Wires 3.1 mm thick in all pass through the middle of a robot's wrist joint, inside a hollow motor shaft with a 12 mm bore that spins at 3,030 rpm, and something that turns with the joint's output must keep the two apart and bring the output's angle to an encoder at the rear. From the inner face of the output flange, z = 0, a 9.98 mm bore runs 6 mm forward; to the rear, that spinning bore reaches from 7 to 94 mm, a ball bearing of 10 mm bore stands from 97 to 101 mm, the encoder's ring needs the same diameter up to 106.2 mm, and a circuit board starts at 109 mm. Each end also takes a rubber grommet with a 1 mm wall, the torque is only that of the twisting wires, and the joints use 1,500 a year.

The spinning shaft sets the outside and the wires set the inside. Drawn 6061 tube, 11.11 mm outside and 8 mm inside, leaves 0.44 mm all round within the 12 mm bore, and 6 mm for the wires inside the grommets.

Only the ends need accuracy, so only they are turned. Both journals are 10.01 mm. The front one, 6 mm long, is pressed 0.03 mm tight into the flange until its shoulder stops on the face. The rear one is 10 mm long; its shoulder stands at the front of the ball bearing, and the encoder's ring slides on behind, where it can be set to its gap.

The wall at the journals is 1 mm, enough for a piece that carries no more than the wires' twist. The tube ends at 107 mm, which leaves 2 mm to the board for the grommet's lip.

CAD program (build123d, mm):

```python
"""Small cable tube. The flange's inner face, z = 0 in the brief, lies at z = -68 here; the rear is toward +z in both."""

import math
from dataclasses import dataclass
from build123d import *

CLOSE = 0.01  # play of a bearing's outer ring, and of the cam on its shaft
PRESS = 0.02
PILOT_PRESS = 0.04
EDGE = 0.3  # broken edge
SUNK_HEAD = {3: (6.72, 2), 4: (8.96, 2.5)}  # ISO 10642: diameter, key
SEAM_SLANT = 24
BEAD_PROUD = 1.3
SKIRT_LAP = 1.2
COLLAR_DRAFT = 0.7
RIM_GASKET_GAP = 1.35
RIM_GASKET_WIDTH = 2
RIM_STEP = 0.5
KEY_HEIGHT = 3
BAND_THICK = 2
STRIP_THICK = 1.5
NECK_LAP = 3  # a neck runs this far under the next housing's skirt
CAST_ROUND = 2.5
END_TURNS, ROTOR_OVERHANG = 6.5, 1  # past each end of a motor's stack
AIR_GAP, END_TURN_PLAY = 0.5, 0.5  # on the radius
BEARING_WIDTH, TUBE_BEARING_WIDTH, SEAL_WIDTH = 7, 4, 4
LAND_STEP = 0.2  # a seal's land lies this much under the bearing's seat, on the diameter
WAVE_ROOM = 1.2
PLATE_THICK = 3.04
BOARD = 1.6
HEAD_HEIGHT = 3.2
READ_GAP = 0.8
SCALE_THICK = 1.2
MOTOR_LEAD_ANGLE = 120
ENCODER_ANGLE = 240
SIGNAL_PLUG = 8  # height over the board
TIE_BRIDGE = 3
TIE_SLOT = (3, 6)


@dataclass(frozen=True)
class Coupling:
    """A neck that takes a spigot, a dowel and radial screws, all under a band. z runs from its shoulder toward its mouth."""
    d: float
    band: float
    bore: float
    throat: float
    seat: float  # depth of the spigot's seat behind the shoulder
    dowel_r: float
    screw: tuple  # thread, length
    count: int

    @property
    def neck_d(self):
        return self.d - 2 * (BAND_THICK + STRIP_THICK)

    @property
    def neck(self):
        return self.band + NECK_LAP

    def stations(self, radius):
        """One place for each radial screw, with z pointing outward."""
        return [Rot(Z=360 * (i + 0.5) / self.count) * Pos(radius, 0, self.band - SUNK_HEAD[self.screw[0]][0] / 2) * Rot(Y=90) for i in range(self.count)]


@dataclass(frozen=True)
class Spacer:
    """A male-female hexagon spacer"""
    m: float
    flats: float
    length: float
    stud: float


class Joint:
    """A servo joint. z runs along its axis toward the cap, x along the side port, and the two cross at the origin."""

    def __init__(s):
        s.r = s.coupling.d / 2
        s.seam = s.front - s.coupling.band
        s.flange_face = s.seam - s.coupling.seat
        s.gear_face = s.flange_face + s.flange_floor
        s.spline_back = s.gear_face + s.spline_width
        s.gear_back = s.gear_face + s.gear_length
        s.ring_back = s.gear_back - s.hat_brim
        s.ring_face = s.ring_back - s.ring_width
        s.gear_seat, s.gear_seat_d = s.gear_back + s.end_plate, s.gear_d - CLOSE - PILOT_PRESS
        s.stack_back = s.motor_z + s.stack / 2
        s.stator_length, s.rotor_length = s.stack + 2 * END_TURNS, s.stack + 2 * ROTOR_OVERHANG
        s.stator_bore = s.rotor_d + 2 * AIR_GAP
        s.end_turn_bore, s.end_turn_d = s.stator_bore + 2, s.pilot_d - 2 * END_TURN_PLAY
        s.carrier_back = s.sleeve_end + s.carrier
        s.rear_bearing = s.carrier_back - BEARING_WIDTH
        s.hub_face = s.rear_bearing - s.carrier_web
        s.front_seat_d = s.bearing_d + CLOSE + s.seat_closure
        s.washer_z = s.front_bearing - WAVE_ROOM
        s.seal_z = s.washer_z - SEAL_WIDTH - 1
        s.cam_seal_z = s.gear_face - SEAL_WIDTH
        s.land_d, s.disc_bore = s.shaft_d - LAND_STEP, s.shaft_d - 1
        s.brake_back = s.carrier_back + s.brake_height
        s.plate_z = s.carrier_back + s.plate_post.length
        s.plate_back = s.plate_z + PLATE_THICK
        s.shaft_end = s.plate_z - HEAD_HEIGHT - READ_GAP
        s.magnet_z = s.plate_back + HEAD_HEIGHT + READ_GAP
        s.tube_start, s.tube_end = s.cam_seal_z - s.tube_seat, math.ceil(s.magnet_z + SCALE_THICK)
        s.board_z = s.carrier_back + s.board_post.length
        s.post_top = s.board_z + BOARD + s.cap_post.length
        s.collar_foot = s.seam_z - (s.r + BEAD_PROUD) * math.tan(math.radians(SEAM_SLANT))
        s.cap_r = s.r - (s.collar_top - s.collar_foot) * math.tan(math.radians(COLLAR_DRAFT))
        s.cored_r = s.board_r - 0.6
        s.head_screw_r = s.disc_d / 2 + 3.5
        s.head_end = s.head_screw_r + 3
        s.lane = (s.board_flat + s.board_r + 1) / 2
        s.port_flat = s.board_flat - TIE_BRIDGE - TIE_SLOT[0]
        s.rim = Plane((0, 0, s.seam_z + SKIRT_LAP)).rotated((0, -SEAM_SLANT, 0))
        s.collar_seat = s.rim.offset(RIM_GASKET_GAP)
        s.rim_r = s.r - RIM_STEP
        s.key_x = s.rim_r - RIM_GASKET_WIDTH
        s.key_z = round(s.rim.origin.Z + s.key_x * math.tan(math.radians(SEAM_SLANT)) - KEY_HEIGHT - 0.5, 1)
        s.shaft_bearing = s.shaft_d, s.bearing_d, BEARING_WIDTH
        s.tube_bearing = s.journal_d, s.tube_bearing_d, TUBE_BEARING_WIDTH
        s.tie_post_angle, s.tie_post_r = s.sockets["J1"][0], s.sockets["J1"][1] / 2 + 1

    def plug_height(s, ref):
        return s.power_plug if ref in ("J1", "J2", "J3") else SIGNAL_PLUG


class Small(Joint):
    name = "Small"
    coupling = Coupling(d=80, band=8, bore=64, throat=52, seat=3, dowel_r=29, screw=(3, 10), count=8)
    front, joint_port, tube_port = -57, 61, 51
    seam_z, collar_top, top = 26, 59.5, 70
    cover_wall, cap_corner, relief, post_r, post_m, recess_d = 2, 7, 37, 32, 2.5, 7
    relief_turn = 45
    # gear size 14
    gear_d, gear_length, ring_width, hat_brim, race_d = 70, 26, 10, 2, 51
    spline_d, spline_width, cup_d, cup_wall = 50, 7, 35.6, 0.5
    gear_circle, gear_screw, gear_count = 64, (3, 20), 8
    output_circle, output_screw, output_count = 44, (3, 16), 8
    cam_circle, cam_screw, cam_web = 16, (2, 6), 2.5
    cam_hub_d, cam_seal_d, brim_o_ring, spline_o_ring = 25, 32, (56, 1), (37.5, 1)
    # housing, shaft and motor
    flange_floor, end_plate, bulkhead, sleeve_end = 4, 3, -22, 3
    shaft_d, shaft_bore, shaft_start, shaft_flats = 20, 12, -58.5, 18
    bearing_d, seal_d, front_bearing = 32, 26, -35
    seat_closure = 0.02  # of the front bearing's seat, by the end plate's tight pilot
    wave_thick, waves = 0.45, 3
    groove_d, groove_width, snap_thick, snap_wall = 19.2, 1.3, 1.2, 1.75  # snap ring SW 20
    stator_d, stack, rotor_d, rotor_bore, motor_z, pilot_d = 54, 14, 32, 25, -15, 52
    # brake, encoders and board
    carrier, carrier_web, carrier_screw, lead_slot = 5, 1.5, (2.5, 10), 8
    brake_d, brake_height, brake_circle, brake_screw = 44, 12, 39, (2, 16)
    disc_d, tube_d, tube_bore = 31, 11.112, 8
    journal_d, tube_bearing_d, tube_seat = 10, 15, 6
    board_post, cap_post = Spacer(post_m, 4.5, 33, 5), Spacer(post_m, 4.5, 20, 5)
    plate_post, plate_post_r, plate_screw = Spacer(2.5, 5, 22, 4), 28, (2.5, 8)
    board_r, board_flat, bridge_r = 35.5, 31, 18.5
    # sockets on the drive board: angle, distance out, distance sideways
    sockets = {"J1": (190, 21.5, 0), "J2": (0, 19, 0), "J3": (MOTOR_LEAD_ANGLE, 24.5, 0), "J4": (MOTOR_LEAD_ANGLE, 25, 10.5),
               "J5": (ENCODER_ANGLE, 24, -6), "J6": (ENCODER_ANGLE, 24, 6), "J7": (300, 19, 0)}
    tube_sockets, port_sockets = ("J1",), ("J2",)
    # the fused outlet has eight ways, two of them empty, and the inlet six, so that their plugs can't be swapped
    tube_pins = [("STOP1", "STOP2", "", "GND", "CANH", "CANL", "", "+48V")]
    port_pins = [("STOP1", "CANH", "GND", "STOP2", "CANL", "+48V")]
    power_plug, motor_wire, motor_amps, tie_lengths, lead_lengths = 15, "AWG22", 5, (58,), (78, 60, 45, 40)
    tie_post, arch_lengths, bundle_d, swerve = 20, (15,), 3.1, 10
    ratio = 101  # 200 teeth on the fixed flexspline, 202 on the circular spline
    rated, peak = 14, 36  # N m: the gear's limits, to which the drive holds the motor at 2 A and 5 A


SMALL = Small()


def chamfered(*corners):
    """A closed outline from corners (r, z) and (r, z, chamfer)."""
    points = []
    for before, corner, after in zip(corners[-1:] + corners, corners, corners[1:] + corners):
        if len(corner) == 2:
            points.append(corner)
            continue
        for other in (before, after):
            share = corner[2] / math.dist(corner[:2], other[:2])
            points.append(tuple(a + (b - a) * share for a, b in zip(corner[:2], other)))
    return points


def half_section(points, cast_corners=()):
    with BuildSketch(Plane.XZ) as section:
        with BuildLine():
            Polyline(*points, close=True)
        make_face()
        for corner in cast_corners:
            fillet(section.vertices().sort_by_distance(corner)[0], CAST_ROUND)
    return section.sketch


def revolved(section):
    with BuildPart() as body:
        revolve(section, Axis.Z)
    return body.part


def cable_tube_profile(s):
    """Two turned journals: one is pressed into the output flange up to its shoulder, the other carries the output encoder and its ball bearing."""
    r, journal_r, shoulder = s.tube_d / 2, (s.journal_d + PRESS / 2) / 2, s.plate_back - TUBE_BEARING_WIDTH
    return chamfered((s.tube_bore / 2, s.tube_start), (journal_r, s.tube_start, EDGE), (journal_r, s.cam_seal_z), (r, s.cam_seal_z), (r, shoulder),
                     (journal_r, shoulder), (journal_r, s.tube_end, EDGE), (s.tube_bore / 2, s.tube_end))


s = SMALL

result = revolved(half_section(cable_tube_profile(s)))
```
